This bracket carries the engine and generator of a survey multicopter behind its firewall. Take the crank's centre as datum, with distances forward, up and to each side of the engine's middle. Four rubber mounts end in a plane 142.5 mm ahead, 37 mm to each side, at 41 mm below and 36 mm above; each takes an M4 bolt. The engine's feet rest 58 mm below, on four M5 screws 26 mm to each side and 24 mm ahead and behind. The spark plug points forward at crank height, and a socket 26 mm across must reach it from the front. A fuel hose is clipped underneath by two M3 screws, 27 mm to starboard, at the crank and 70 mm ahead of it. The set weighs about 4 kg and pulls down with up to 63 N, plus the vibration of a single cylinder at 8,000 rpm. 60 a year.

Mounts in an upright plane and feet on a level one suggest an angle bracket. One piece of 4 mm 5052 sheet, laser-cut and folded once at a 5 mm inside radius, does it without a weld for the vibration to crack.

The upright is 96 mm wide to take the mounts. A window 54 mm wide between them lets the plug socket through. That window makes the weakest section, with 42 mm of metal left. The load's moment is 63 N × 142.5 mm = 9.0 N m. About 71% of it remains at the window's lower edge, which gives 57 MPa, well below this alloy's yield of about 190 MPa.

The shelf narrows from 96 to 68 mm toward the engine's feet, where the screws need no more. A slot 34 mm wide along its middle saves about 45 g. The hose clips' holes are tapped M3 directly in the 4 mm sheet, so no nuts can shake loose.

The part in CadQuery (millimetres):

```python
"""Cradle. It narrows toward the engine's feet.

The crank's centre, on the engine's middle, lies at (-75, 500, 344); forward is -y, starboard -x and up +z.
"""

import cadquery as cq

FIREWALL_Y = 340
FIREWALL_T = 2.5
CLIP_X = -102
CLIPS_Y = (430, 500)
CRANK_Y, ENGINE_X = 500, -75
ISOLATOR_X, ISOLATOR_Z, ISOLATOR_LENGTH = 37, (303, 380), 15
CRADLE_T, CRADLE_Z, CRADLE_HALF, CRADLE_TAPER, ENGINE_FEET = 4, 282, 48, (436, 468, 34), (26, 24)
BEND = 5
FREE_4 = 4.5
FREE_5 = 5.5
SIDES = (1, -1)


def block(x0, x1, y0, y1, z0, z1, r, along):
    """A box between those faces; r rounds its edges along one axis."""
    return (
        cq.Workplane("XY")
        .box(x1 - x0, y1 - y0, z1 - z0, centered=False)
        .edges("|" + along)
        .fillet(r)
        .translate((x0, y0, z0))
    )


FIREWALL_BACK = FIREWALL_Y + FIREWALL_T
ISOLATORS = [(side * ISOLATOR_X, z) for z in ISOLATOR_Z for side in SIDES]
ENGINE_SCREWS = [(i * ENGINE_FEET[0], CRANK_Y + j * ENGINE_FEET[1]) for i in SIDES for j in SIDES]
CLIP_SCREWS = [(CLIP_X - ENGINE_X, y) for y in CLIPS_Y]

y, (start, end, half) = FIREWALL_BACK + ISOLATOR_LENGTH, CRADLE_TAPER
top = ISOLATOR_Z[1] + 11
outer = BEND + CRADLE_T

wall = cq.Workplane("XZ", origin=(ENGINE_X, y, 0))
floor = cq.Workplane("XY", origin=(ENGINE_X, 0, CRADLE_Z))

# The folded sheet
cradle = (
    cq.Workplane("YZ", origin=(ENGINE_X, 0, 0))
    .moveTo(y, top)
    .lineTo(y, CRADLE_Z + outer)
    .tangentArcPoint((outer, -outer))
    .lineTo(CRANK_Y + ENGINE_FEET[1] + 10, CRADLE_Z)
    .line(0, CRADLE_T)
    .lineTo(y + outer, CRADLE_Z + CRADLE_T)
    .tangentArcPoint((-BEND, BEND))
    .lineTo(y + CRADLE_T, top)
    .close()
    .extrude(CRADLE_HALF, both=True)
)

# Windows in the wall and the floor
cradle = cradle.cut(
    block(ENGINE_X - 27, ENGINE_X + 27, y, y + CRADLE_T, ISOLATOR_Z[0] + 22, ISOLATOR_Z[1] - 2, 8, "Y")
).cut(
    block(ENGINE_X - 17, ENGINE_X + 17, y + 40, CRANK_Y + 20, CRADLE_Z, CRADLE_Z + CRADLE_T, 8, "Z")
)

# The taper, on both sides
for side in SIDES:
    edge = [
        (side * CRADLE_HALF, start),
        (side * half, end),
        (side * half, CRANK_Y + 50),
        (side * CRADLE_HALF, CRANK_Y + 50),
    ]
    cradle = cradle.cut(floor.polyline(edge).close().extrude(CRADLE_T))

# Screw holes
cradle = (
    cradle.cut(wall.pushPoints(ISOLATORS).circle(FREE_4 / 2).extrude(-CRADLE_T))
    .cut(floor.pushPoints(ENGINE_SCREWS).circle(FREE_5 / 2).extrude(CRADLE_T))
    .cut(floor.pushPoints(CLIP_SCREWS).circle(3 / 2).extrude(CRADLE_T))
)

result = cradle
```
